Each side of a machine's cabinet needs a removable door, 240 a year in all, with its face flush with the walls. The opening is 666 mm wide and 488 high. An apron bounds it above and stands 8 mm out from the walls, so the door has to come out under it. Its rebate is 20.5 mm deep, with screw heads standing 2.2 mm up from its floor. The door hangs on two upright fingers 500 mm apart, 10.5 mm behind its outer face. They are 4 mm thick, 4.4 mm wide at the root, tapered, and 7 mm high above the shoulders that carry the door. Two snap-in pulls need openings of 50 x 24 mm, 540 mm apart and 408 mm above the bottom edge, in a 1.5 mm skin. Two pot magnets behind the skin hold the door while its screws are out. The cabinet holds mains parts, so the door needs an M5 earth stud on its inside, midway along and 170 mm above the bottom edge.

The magnets call for steel and the pulls for a 1.5 mm skin, so the door is a shallow tray of DC01, laser-cut and folded. At 240 a year it needs no press tool, and powder coat covers it. The earth stud, a bought piece that the program leaves out, is welded on before coating and masked, so that its lug meets bare metal.

It measures 662 x 485 mm, which leaves 2 mm at each side and 3 mm in height. All four edges fold back by 17 mm. They stiffen the panel, hide the cut edges, and stop 1.3 mm short of the screw heads in the rebate.

The bottom flange has two slots of 9 x 5.4 mm for the fingers. Across the door they leave 0.5 mm on each side, so it hangs in line with the walls. Along it they leave 2.5 mm on each side for error in the fingers' spacing. Behind each slot a strip of 3.8 mm remains, and that strip rests on the finger's shoulder. Lifted upright off the 7 mm fingers, the door would use up the 3 mm above it and catch with its top 4 mm behind the apron, so it is first tilted out by about 4 degrees. That brings its top 34 mm out, where 25 mm clear the apron, and the slots still pass the fingers.

CAD program (OpenSCAD, mm):

```openscad
// Door, lying on its outer face: x runs along it from the middle, y up from its bottom edge, and z into the cabinet.

$fn = 96;
eps = 0.01;

// cover sheet, its inside bend radius, and the gap at a welded corner
SHEET = 1.5;
BEND_R = 1.5;
SEAM = 0.3;
CAB_X = 437;
CAB_Z = 95;
CAB_H = 487;
DOOR_L = 662;
DOOR_GAP = 2;
DOOR_H = CAB_H - DOOR_GAP;  // it tilts out under the apron, and lifts off its hooks
DOOR_DEEP = 17;
LATCH_PITCH = 540;
LATCH_Z = 503;
LATCH_W = 56;
LATCH_H = 30;
LATCH_R = 2;
HOOK_PITCH = 500;
HOOK_OUT = 11.5;
HOOK_SLOT = [9, 5.4];
LEG_X = 385;
BIG = 60;
STAND_X = LEG_X + BIG / 2;
BOTH = [-1, 1];

setback = BEND_R + SHEET;  // from the outside of a square bend to the flat sheet

// Section of a square bend: x outward from the flat sheet, y into the cabinet.
module bend_section() {
    polygon(concat(
        [[-eps, 0]],
        [for (i = [0:24]) let (a = -90 + i * 90 / 24)
            [setback * cos(a), setback + setback * sin(a)]],
        [[setback, setback + eps], [BEND_R, setback + eps]],
        [for (i = [0:24]) let (a = -i * 90 / 24)
            [BEND_R * cos(a), setback + BEND_R * sin(a)]],
        [[-eps, SHEET]]
    ));
}

// An edge flange, folded up along the x axis on the -y side of the flat sheet.
module flange(length) {
    rotate([90, 0, -90])
        linear_extrude(length - 2 * SEAM, center = true)
            bend_section();
    wide = length + 2 * (BEND_R - SEAM);
    translate([-wide / 2, -setback, setback])
        cube([wide, SHEET, DOOR_DEEP - setback]);
}

// A sheet with a flange on each side, open by the seam at the corners.
module tray() {
    flat = [DOOR_L - 2 * setback, DOOR_H - 2 * setback];
    translate([0, DOOR_H / 2, 0]) {
        translate([-flat[0] / 2, -flat[1] / 2, 0])
            cube([flat[0], flat[1], SHEET]);
        for (a = [0, 180])
            rotate(a) translate([0, -flat[1] / 2, 0]) flange(flat[0]);
        for (a = [90, 270])
            rotate(a) translate([0, -flat[0] / 2, 0]) flange(flat[1]);
    }
}

difference() {
    tray();

    // openings for the latches
    for (s = BOTH)
        translate([s * LATCH_PITCH / 2, LATCH_Z - CAB_Z, -eps])
            linear_extrude(SHEET + 2 * eps)
                offset(r = LATCH_R)
                    square([LATCH_W - 6 - 2 * LATCH_R, LATCH_H - 6 - 2 * LATCH_R], center = true);

    // slots for the hooks
    for (s = BOTH)
        translate([s * HOOK_PITCH / 2, SHEET / 2, CAB_X - STAND_X - HOOK_OUT])
            cube([HOOK_SLOT[0], SHEET + 2 * eps, HOOK_SLOT[1]], center = true);
}
```
